- Joins a probe's sprung arm to the fork that rolls about the stem's axis, and limits that roll to 10 degrees each way.
- Datum: the arm's end face, on the roll axis.
- Arm: a 6 mm bore, 11 mm deep. An M4 set screw enters it from the side, 5 mm behind the datum.
- Fork: its hub starts 22 mm in front of the datum and turns on a 6 mm shoulder screw with an M5 thread.
- A lip on the fork reaches back 4 mm over the stem, with its flat underside 4.07 mm above the axis.
- Load: about 14 N across the axis, 56 mm in front of the datum.
- Splashed with water.
- 20 a year.

Fourteen newtons at 56 mm bend the tail with 780 N mm. On 6 mm diameter that is 37 MPa, so 6061 aluminium, turned from bar, is strong enough. The tail is 10 mm long, and a shallow flat on its side takes the set screw, which also fixes the stem's angle.

The body is 10 mm thick and 21.8 mm long, so the fork's hub clears it by 0.2 mm. Its end is tapped M5, 11 mm deep, for the shoulder screw.

The roll stop needs no extra piece. A flat, 5 mm long, is milled on top of the front end, 3.5 mm above the axis. When the fork has rolled by 10 degrees, an edge of this flat has risen to 5 x sin(44.4° + 10°) = 4.07 mm relative to the lip and meets it. Over the thread 1 mm of wall remains.

The part in build123d (millimetres):

```python
"""Stem. A set screw on the flat of its tail clocks it; the flat at its end meets the fork's lip at each end of the roll.
The origin is on the arm's end face; z runs forward along the roll axis, -x is up, and the set screw comes from +y."""

from build123d import *

STEM_D = 10
STEM_U = (-56, -34.2)
STEM_TAIL = (6, 10)
STEM_FLAT = 3.5
FORK_LIP = 4
PITCH = {2.5: 0.45, 3: 0.5, 4: 0.7, 5: 0.8, 6: 1, 10: 1.5}
LEAD_IN = 0.4
TO_FAR = Rot(-90, 0, 0)
SINKING = (Align.CENTER, Align.CENTER, Align.MAX)


def size(span):
    return span[1] - span[0]


def rounded(*corners):
    """A face through corners (x, y) or (x, y, radius)."""
    face = Face(Wire.make_polygon([corner[:2] for corner in corners]))
    for x, y, r in [corner for corner in corners if len(corner) > 2]:
        face = face.fillet_2d(r, [face.vertices().sort_by_distance((x, y))[0]])
    return face


def section(*corners):
    """Half the section of a round piece, through corners (radius, z)."""
    return Plane.XZ * rounded(*corners)


def stepped(z, *steps, lead=LEAD_IN):
    """Half the section of a shaft from z through steps (diameter, z of its end), with a chamfer on every outer corner."""
    corners, radii = [(0, z)], [0] + [d / 2 for d, _ in steps] + [0]
    for (_, end), before, r, after in zip(steps, radii, radii[1:], radii[2:]):
        rise, fall = min(lead, r - before), min(lead, r - after)
        corners += [(r - rise, z), (r, z + rise)] if rise > 0 else [(r, z)]
        corners += [(r, end - fall), (r - fall, end)] if fall > 0 else [(r, end)]
        z = end
    return section(*dict.fromkeys((round(r, 4), round(z, 4)) for r, z in corners + [(0, z)]))


def drilled(places, d, depth):
    with Locations(*places):
        Cylinder(d / 2, depth, align=SINKING, mode=Mode.SUBTRACT)


def tapped(places, m, depth, pitch=None):
    """A blind thread, with three pitches of core hole under it."""
    pitch = pitch or PITCH[m]
    drilled(places, m - pitch, depth + 3 * pitch)
    drilled(places, m, depth)


STEM_SCREW = Pos(0, STEM_TAIL[0] / 2, -STEM_TAIL[1] / 2) * TO_FAR

with BuildPart() as stem:
    revolve(stepped(-STEM_TAIL[1], (STEM_TAIL[0] - 0.02, 0), (STEM_D, size(STEM_U)), lead=0.3))
    with Locations(STEM_SCREW):
        Box(STEM_TAIL[0], 5, 1, mode=Mode.SUBTRACT)
    with Locations((-STEM_FLAT, 0, size(STEM_U))):
        Box(STEM_D, STEM_D, FORK_LIP + 1, align=(Align.MAX, Align.CENTER, Align.MAX), mode=Mode.SUBTRACT)
    tapped([Pos(0, 0, size(STEM_U))], 5, 11)

result = stem.part
```
